The outer end of a car wash arm's breakaway joint needs an end block that guides the turning shaft and holds back 9.2 kN of spring and water thrust, rising to 10.9 kN when the leg is struck. From the end of the case, a tube 100 mm square with a 92 mm opening, the thrust bearing (52 mm in diameter) rests 4 mm outward and the shaft's bush, 39 mm outside and 40 mm long, lies from 5 to 45 mm; farther out, from 47 to 59 mm, a paddle on the shaft must be stopped at 28° each way by flat walls 28 mm from the axis. Four M8 bolts on a 72 × 75.4 mm rectangle, its 72 mm sides parallel to those walls, reach 24 mm past the case's end and must also draw the spring up by 25 mm at assembly; 200 a year, in spray.

Bearing recess and bush seat must share one axis, so they are cut in one set-up, and a block milled from aluminium 6061-T6 allows that without a casting die.

The body is 100 mm square and 59 mm long. A spigot 91.6 mm square and 6 mm long centres it in the case. The thrust bearing sits in a 52.2 mm recess, 10 mm deep from the spigot's face, and the 39 mm bore behind it takes the bush.

A slot 56 mm wide and 13 mm deep crosses the outer face. The paddle turns in it and lands on its walls, with 1 mm free beneath.

The bolt holes are threaded 33 mm deep. Seated, the bolts are 30 mm in; with the spring slack and the block 25 mm farther out, they still hold 5 mm. Loading the spring needs no press.

The part in CadQuery (millimetres):

```python
"""Knuckle head. z runs outward along the shaft from the joint's centre; the case ends at z = 141."""

import cadquery as cq

SIDES = (-1, 1)  # left, right
PITCH = {3: 0.5, 4: 0.7, 5: 0.8, 6: 1, 8: 1.25, 10: 1.5, 12: 1.75, 14: 2, 16: 2}  # metric coarse
SOCKET_FLATS = 58
PIN_BUSH_FLANGE = (24, 1)
PIN_PLAY = 0.2
PIN_SEAT = SOCKET_FLATS / 2 + PIN_PLAY + PIN_BUSH_FLANGE[1]  # rollers and cheeks begin here
JOWL = (88, 15, 40)  # a cheek of the case
JOWL_Y = PIN_SEAT + JOWL[1] / 2
CASE, CASE_WALL, CASE_END, CASE_BOLT_X, CASE_TAP = 100, 4, 141, 36, (33, 37)  # square, so that the spring has room
CAM_BACK = 27
SLIDER_T = 8
SPRING_L = 88
SPRING_AT = CAM_BACK + SLIDER_T
SEAT_AT = SPRING_AT + SPRING_L
SEAT_T = 10
THRUST, THRUST_AT = (35, 52, 12), SEAT_AT + SEAT_T  # 51107; it takes the spring and 4900 N from the water
HEAD_FRONT, HEAD_FLOOR, HEAD_BACK, HEAD_BUSH = THRUST_AT + 2, THRUST_AT + THRUST[2], 200, (39, 40)
HEAD_SPIGOT = CASE - 2 * CASE_WALL - 0.4
PADDLE_T = 12
PADDLE_SLOT = 56
PADDLE_AT = HEAD_BACK - PADDLE_T


def level(z):
    return cq.Workplane("XY", origin=(0, 0, z))


def rims(body, d, z):
    """The round edges about z, named by diameter and height."""
    return body.edges("%CIRCLE").filter(
        lambda e: abs(2 * e.radius() - d) < 0.25 and (e.arcCenter() - cq.Vector(0, 0, z)).Length < 0.01
    )


def corners(w, h):
    return [(a * w / 2, b * h / 2) for a in SIDES for b in SIDES]


CASE_BOLTS = corners(2 * CASE_BOLT_X, 2 * JOWL_Y)

seat = THRUST[1] + 0.2
spigot = level(HEAD_FRONT).rect(HEAD_SPIGOT, HEAD_SPIGOT).extrude(CASE_END - HEAD_FRONT).edges("|Z").fillet(CASE_WALL)
head = (
    level(CASE_END)
    .rect(CASE, CASE)
    .extrude(HEAD_BACK - CASE_END)
    .edges("|Z")
    .fillet(2 * CASE_WALL)
    .union(spigot)
    .cut(level(HEAD_FRONT).circle(seat / 2).extrude(HEAD_FLOOR - HEAD_FRONT))
    .cut(level(HEAD_FLOOR).circle(HEAD_BUSH[0] / 2).extrude(HEAD_BACK - HEAD_FLOOR))  # H7
)
head = rims(head, HEAD_BUSH[0], HEAD_FLOOR).chamfer(0.5)
head = (
    head.faces("<Z")
    .edges()
    .chamfer(0.5)
    .cut(level(PADDLE_AT - 1).rect(CASE, PADDLE_SLOT).extrude(HEAD_BACK - PADDLE_AT + 1))
    .cut(level(HEAD_FRONT).pushPoints(CASE_BOLTS).circle(8 / 2).extrude(CASE_TAP[0]))  # so deep that the bolts draw the spring up
    .cut(level(HEAD_FRONT).pushPoints(CASE_BOLTS).circle((8 - PITCH[8]) / 2).extrude(CASE_TAP[1]))
)

result = head
```
